- Carries a drill's tilting table on a 180 mm column; slides 530 mm and swings. 300 a year.
- Datum: column axis, at the tilt axis's height.
- The column is free over 798 mm, less 13 mm for a stop screw.
- Table support: tilts 45 degrees each way against a face 196 mm in front, on a 92 mm spigot 38 mm long, with four M12 T-bolts on a 140 mm circle.
- Index pin, 9.5 mm: comes from the right, 25 degrees below level, toward the tilt axis, 26 mm behind the tilt face. An 8 mm stop pin stands 7 mm out of the spigot's end, 30 mm above its middle.
- Rack, left: 22.2 mm wide, out to 109.4 mm.
- Lift gears: pinion shaft 125.1 mm left and 42 mm below, running front to rear; an 86 mm worm wheel on it, 72 mm behind, goes in from the rear; the worm lies 54 mm above the shaft.
- The worm runs in two 7202 bearings, the shaft's front end in a bush of 25 mm outside. Gear motor: on the worm, against a face 182 mm left, four M6 on a 48 mm square. Cover: on the gear housing's rear, 108 mm behind, four M6 on a 102 mm circle round the shaft.
- Two M16 hand screws clamp the column.
- Load: 14 kN down, 450 mm in front, or 6.3 kN m. The clamps must hold it; the lift gives only 6 kN.
- Chips and coolant fall on it.

Sleeve, tilt face and gear housing have to keep their places to each other under 6.3 kN m, so they are one iron sand casting, bored and milled afterwards.

The sleeve is 222 mm long, within the 255 mm that travel and stop screw leave. Bending then presses it on the column with 6 × 6.3 kN m / (180 × 222²) = 4.3 MPa. A 12.7 mm slit runs down its whole back, so the two M16 screws can close the bore on the column. A recess of 188 × 4 mm in the top takes felt against chips.

The front block is hollow from below, under a 16 mm top, and stays thick behind the tilt face, where the spigot's socket goes 40 mm deep. A round T-slot lets the four bolts travel with the support; they enter through a 32 mm hole at its top.

The gear housing is bored to 88 mm from the rear, which lets the 86 mm wheel in.

The model, in build123d:

```python
"""Table bracket."""

from collections import namedtuple
from math import cos, radians, sin, tan
from build123d import *

CUT = Mode.SUBTRACT
RIGHT = (1, 0, 0)
LEFT = (-1, 0, 0)
BACK = (0, 1, 0)
FRONT = (0, -1, 0)
UP = (0, 0, 1)
HERE = Location()
Screws = namedtuple("Screws", "kind d length grip places")  # each place: under the head, z toward the head
Clamp = namedtuple("Clamp", "d shank hub reach")  # a clamp screw: its thread, and the hub that takes a lever rod at reach


def at(x, y, z, way=UP):
    """A place whose z axis points that way; its x axis is the machine's x, or y if it points sideways."""
    return Location(Plane((x, y, z), x_dir=BACK if way[0] else RIGHT, z_dir=way))


def polar(r, angle, centre=(0, 0)):
    return centre[0] + r * cos(radians(angle)), centre[1] + r * sin(radians(angle))


def inch(fraction):
    """A stock size of bar or tool."""
    return round(fraction * INCH, 3)


def oblong(u0, u1, v0, v1, corner=0):
    """The corners of a rectangle, cut off at 45 degrees if corner is given."""
    if not corner:
        return [(u0, v0), (u1, v0), (u1, v1), (u0, v1)]
    return [(u0 + corner, v0), (u1 - corner, v0), (u1, v0 + corner), (u1, v1 - corner), (u1 - corner, v1), (u0 + corner, v1), (u0, v1 - corner), (u0, v0 + corner)]


def circle_of(place, d, angles):
    return [place * Pos(*polar(d / 2, a)) for a in angles]


def housing_for(bearing):
    """N7 for the cups of the taper rollers; H7 for the ball bearings, which are pressed on their shafts only and slide in their housings."""
    return BEARINGS[bearing][1] + (-RING_FIT if bearing in TAPER_ROLLERS else RING_PLAY)


RING_FIT = 0.02
RING_PLAY = 0.012
WIPER = 4
INCH = 25.4
SMALL_EYE = (12, 22)
PITCH = {3: 0.5, 4: 0.7, 5: 0.8, 6: 1, 8: 1.25, 10: 1.5, 12: 1.75, 16: 2}
CLEARANCE = {3: 3.4, 4: 4.5, 5: 5.5, 6: 6.6, 8: 9, 10: 11, 12: 13.5, 16: 17.5}
BEARINGS = {"6002": (15, 32, 9), "6004": (20, 42, 12), "6005": (25, 47, 12), "6006": (30, 55, 13), "6008": (40, 68, 15), "6009": (45, 75, 16),
            "6202": (15, 35, 11), "6205": (25, 52, 15), "7202": (15, 35, 11), "3203": (17, 40, 17.5), "32007": (35, 62, 18), "32010": (50, 80, 20)}
TAPER_ROLLERS = ("32007", "32010")
DRAFT, STOCK, HEAVY_STOCK = 1, 3, 4  # of the sand castings: degrees, and the metal left for machining
COLUMN_D = 180
SLEEVE_D, SLEEVE_LOW, BRACKET_TOP, BRACKET_HALF = 224, -132, 90, 100
BRACKET_EYES = [Pos(x, y, BRACKET_TOP) for x, y in ((-108, 48), (44, -152))]
TILT_Y = -196
TILT_SPIGOT = 92
TILT_SOCKET = 40
TILT_CIRCLE = 140
TILT_RANGE = 45
TILT_FACE = at(0, TILT_Y, 0, FRONT)
TILT_SLOT = (14, 24, 8.5, 18.5)
BOLT_ENTRY_D = 32
TILT_GROOVE = 9
STOP_PIN = 8
TILT_STOP_R = 30
INDEX_ANGLE = 25
INDEX_R = 108
INDEX_D = 9.5
INDEX_DEPTH = 84
INDEX_SINK = 12
INDEX_AT = Pos(0, TILT_Y + 26) * Rot(0, INDEX_ANGLE, 0) * at(INDEX_R, 0, 0, RIGHT)
LUG_HALF, CLAMP_Y, SLIT = 35, 126, inch(1 / 2)  # the slit as wide as an end mill
CLAMP_FACE, INDEX_FACE, CLAMP_SEATS = 28, 26, [at(LUG_HALF - 1, CLAMP_Y, z, RIGHT) for z in (-84, 68)]
LOWER_SCREW = Clamp(16, 66, INCH, 84)
RACK_M = 2.5
WORM_M = 2
WORM_D = 28
RACK_W, RACK_T, RACK_BACK = inch(7 / 8), inch(3 / 4), COLUMN_D / 2 + 0.3
LIFT_TEETH = 14
PINION_SHIFT = 0.3
LIFT_WHEEL_TEETH = 40
LIFT_X, LIFT_Z = -(RACK_BACK + RACK_T + RACK_M * (LIFT_TEETH / 2 + PINION_SHIFT - 1)), -42
LIFT_BOX_X, LIFT_BOX_INNER, LIFT_BOX_REAR, LIFT_WHEEL_Y = -182, -54, 108, 72
LIFT_SHAFT = at(LIFT_X, 0, LIFT_Z, BACK)
LIFT_COVER_AT = LIFT_SHAFT * Pos(0, 0, LIFT_BOX_REAR)
LIFT_WORM = at(LIFT_X, LIFT_WHEEL_Y, LIFT_Z + (WORM_M * LIFT_WHEEL_TEETH + WORM_D) / 2, LEFT)
LIFT_SEAT = LIFT_X - LIFT_BOX_X  # along the worm, from its middle to the gear motor
LIFT_BORES = ((88, 58), (44, -16), (25, -48))  # round the pinion shaft: diameter, floor
WORM_BORES, OILER = ((housing_for("7202"), -39), (26, -42)), Pos(LIFT_WORM.position) * Pos(0, 0, 36)
RACK_WAY = (RACK_W + 0.4, RACK_BACK + RACK_T + 0.7)  # width, and floor from the column's axis
LIFT_COVER_T = 8
LIMITS_AT = LIFT_COVER_AT * Pos(0, 0, LIFT_COVER_T)
LIFT_COVER_SCREWS = Screws("ISO4762", 6, 20, LIFT_COVER_T, circle_of(LIMITS_AT, 102, (45, 135, 225, 315)))
LIFT_MOTOR_SCREWS = Screws("ISO4762", 6, 16, 6, [LIFT_WORM * Pos(x, y, LIFT_SEAT + 6) for x in (-24, 24) for y in (-24, 24)])


def listed(places):
    return [places] if isinstance(places, Location) else list(places)


def outline(points, r=0):
    """A polygon as a sketch; a third number rounds that corner, r all the others."""
    if sum(a[0] * b[1] - a[1] * b[0] for a, b in zip(points, [*points[1:], points[0]])) < 0:
        points = points[::-1]
    with BuildSketch() as sketch:
        Polygon(*[p[:2] for p in points], align=None)
        for p in points:
            if radius := p[2] if len(p) > 2 else r:
                fillet(sketch.vertices().sort_by_distance((*p[:2], 0))[0], radius)
    return sketch.sketch


def prism(section, z0, z1, places=HERE, mode=Mode.ADD, r=0):
    """Extrudes a sketch, or a list of corners, from z0 to z1 at each place."""
    section = outline(section, r) if isinstance(section, list) else section
    with BuildPart() as tool:
        extrude(Pos(0, 0, z0) * section, z1 - z0, dir=UP)
    add([p * s for p in listed(places) for s in tool.solids()], mode=mode)


def block(x0, x1, y0, y1, z0, z1, places=HERE, mode=Mode.ADD, r=0):
    prism(oblong(x0, x1, y0, y1), z0, z1, places, mode, r)


def drafted(section, z0, z1, places=HERE, mode=Mode.ADD, r=0, angle=DRAFT, edge=0):
    """Extrudes from z0 to z1, narrowing by a casting's draft; edge rounds the far rim."""
    section = outline(section, r) if isinstance(section, list) else section
    with BuildPart() as tool:
        extrude([Pos(0, 0, z0) * (face if face.normal_at().Z * (z1 - z0) > 0 else -face) for face in section.faces()], abs(z1 - z0), taper=angle)
        if edge:
            fillet(tool.edges().filter_by_position(Axis.Z, z1 - 0.01, z1 + 0.01), edge)
    add([p * s for p in listed(places) for s in tool.solids()], mode=mode)


def parted(section, low, parting, high, places=HERE, r=0, edge=0):
    """A body that draws both ways from the parting of its mould."""
    for end in (low, high):
        drafted(section, parting, end, places, r=r, edge=edge)


def lean(height):
    return abs(height) * tan(radians(DRAFT))


def tapered(u0, u1, low, parting, high, r=0):
    """The corners of a section that draws both ways from the parting."""
    down, up = lean(parting - low), lean(high - parting)
    return [(u0 + down, low, r), (u1 - down, low, r), (u1, parting, 0), (u1 - up, high, r), (u0 + up, high, r), (u0, parting, 0)]


def moulded(x0, x1, y0, y1, low, parting, high, r):
    """A block that draws both ways from the parting; r rounds its edges along y."""
    with BuildPart() as tool:
        prism(tapered(x0, x1, low, parting, high, r), -y1, -y0, FACING)
        prism(tapered(y0, y1, low - 1, parting, high + 1), x0, x1, ACROSS, Mode.INTERSECT)
    add(tool.part)


def spun(points, places=HERE, mode=Mode.ADD):
    """Revolves a section of (radius, z) corners about the z axis of each place."""
    with BuildPart() as tool:
        revolve(Plane.XZ * outline(points), Axis.Z)
    add([p * tool.part for p in listed(places)], mode=mode)


def disc(d, z0, z1, places=HERE, mode=Mode.ADD):
    with Locations(*[p * Pos(0, 0, (z0 + z1) / 2) for p in listed(places)]):
        Cylinder(d / 2, abs(z1 - z0), mode=mode)


def bore(d, z0, z1, places=HERE):
    disc(d, z0, z1, places, CUT)


def seen_from(origin, places):
    return [origin.inverse() * p for p in listed(places)]


def tapped(d, depth, places=HERE, start=0):
    """A blind thread at its major diameter, with the core hole three pitches deeper."""
    core, floor = (d - PITCH[d]) / 2, depth + 3 * PITCH[d]
    spun([(0, start), (d / 2, start), (d / 2, -depth), (core, -depth), (core, -floor), (0, -floor - 0.6 * core)], places, CUT)


def tap_for(screws, origin=HERE):
    tapped(screws.d, screws.length + 2 * PITCH[screws.d], seen_from(origin, screws.places), -screws.grip)


def t_slot(size):
    throat, head, height, floor = size
    half = [(throat / 2, 1), (throat / 2, height - floor), (head / 2, height - floor), (head / 2, -floor)]
    return half + [(-u, v) for u, v in half[::-1]]


def stop_groove(r, middle, swing):
    """The groove that lets a stop pin at radius r swing so far to each side."""
    with BuildSketch() as sketch:
        SlotArc(Edge.make_circle(r, start_angle=middle - swing, end_angle=middle + swing), STOP_PIN + 0.4)
    return sketch.sketch


ACROSS = at(0, 0, 0, RIGHT)  # sections drawn in y and z, extruded along x
FACING = at(0, 0, 0, FRONT)  # sections drawn in x and z, extruded toward the front


def bracket_pattern():
    """Moulded upright, and parted through the pinion shaft."""
    with BuildSketch() as plan:
        Circle(SLEEVE_D / 2 + 1)
        add(outline(oblong(-LUG_HALF - 2, LUG_HALF + 2, 0, CLAMP_Y + 25)))
        add(outline(oblong(-RACK_WAY[1] - 18, 0, -31, 70)))
        fillet(plan.vertices().filter_by(lambda corner: corner.X < LUG_HALF + 3), 10)
    with BuildPart() as part:
        parted(plan.sketch, SLEEVE_LOW + 6, LIFT_Z, BRACKET_TOP)
        moulded(LIFT_BOX_X - HEAVY_STOCK, LIFT_BOX_INNER - 2, 34, LIFT_BOX_REAR + HEAVY_STOCK, LIFT_Z - 58, LIFT_Z, OILER.position.Z, 10)  # lift gear housing
        spun([(0, -47), (34, -46, 5), (34, 40), (0, 40)], LIFT_SHAFT)
        moulded(-BRACKET_HALF - 1, BRACKET_HALF + 1, TILT_Y - 2 * STOCK, -30, -BRACKET_TOP, LIFT_Z, BRACKET_TOP, 10)
        spun([(0, SLEEVE_LOW - STOCK), (SLEEVE_D / 2 - 5, SLEEVE_LOW - STOCK), (SLEEVE_D / 2 - 1, SLEEVE_LOW + 6), (0, SLEEVE_LOW + 6)])
    return part.part


def bracket_core():
    with BuildPart() as part:
        prism([(-86, -162), (-58, -162), (-58, -140), (58, -140), (58, -162), (86, -162), (86, -74), (40, -112), (-40, -112), (-86, -74)], -BRACKET_TOP, BRACKET_TOP - 16, r=10)
        fillet(part.edges().group_by(Axis.Z)[-1], 6)
    return part.part


with BuildPart() as part:
    add(bracket_pattern())
    add(bracket_core(), mode=CUT)
    block(LIFT_BOX_X, SLEEVE_D, TILT_Y, SLEEVE_D, SLEEVE_LOW, BRACKET_TOP, mode=Mode.INTERSECT)
    block(LIFT_BOX_X, LIFT_BOX_INNER, LIFT_BOX_REAR, SLEEVE_D, SLEEVE_LOW, BRACKET_TOP, mode=CUT)
    bore(COLUMN_D, SLEEVE_LOW, BRACKET_TOP)
    bore(COLUMN_D + 2 * WIPER, BRACKET_TOP - WIPER, BRACKET_TOP)
    block(-SLIT / 2, SLIT / 2, 0, SLEEVE_D, SLEEVE_LOW, BRACKET_TOP, mode=CUT)
    block(-RACK_WAY[1], 0, -RACK_WAY[0] / 2, RACK_WAY[0] / 2, SLEEVE_LOW, BRACKET_TOP, mode=CUT)
    bore(CLAMP_FACE, 0, 20, CLAMP_SEATS)
    bore(CLEARANCE[LOWER_SCREW.d], -LUG_HALF, 0, CLAMP_SEATS)
    bore(LOWER_SCREW.d, -2 * LUG_HALF - 2, -LUG_HALF, CLAMP_SEATS)
    bore(TILT_SPIGOT, -TILT_SOCKET, 0, TILT_FACE)
    spun([(TILT_CIRCLE / 2 + u, v) for u, v in t_slot(TILT_SLOT)], TILT_FACE, CUT)
    bore(BOLT_ENTRY_D, -TILT_SLOT[3], 0, TILT_FACE * Pos(0, TILT_CIRCLE / 2))
    prism(stop_groove(TILT_STOP_R, 90, TILT_RANGE), -TILT_SOCKET - TILT_GROOVE, -TILT_SOCKET, TILT_FACE, CUT)
    bore(INDEX_D, -INDEX_DEPTH, 0, INDEX_AT)
    bore(INDEX_FACE, 0, INDEX_SINK, INDEX_AT)
    for d, floor in LIFT_BORES:
        bore(d, floor, LIFT_BOX_REAR, LIFT_SHAFT)
    for d, floor in WORM_BORES:
        bore(d, floor, LIFT_SEAT, LIFT_WORM)
    bore(6, -36, 0, OILER)
    tapped(*SMALL_EYE, BRACKET_EYES)
    tap_for(LIFT_COVER_SCREWS)
    tap_for(LIFT_MOTOR_SCREWS)

result = part.part
```
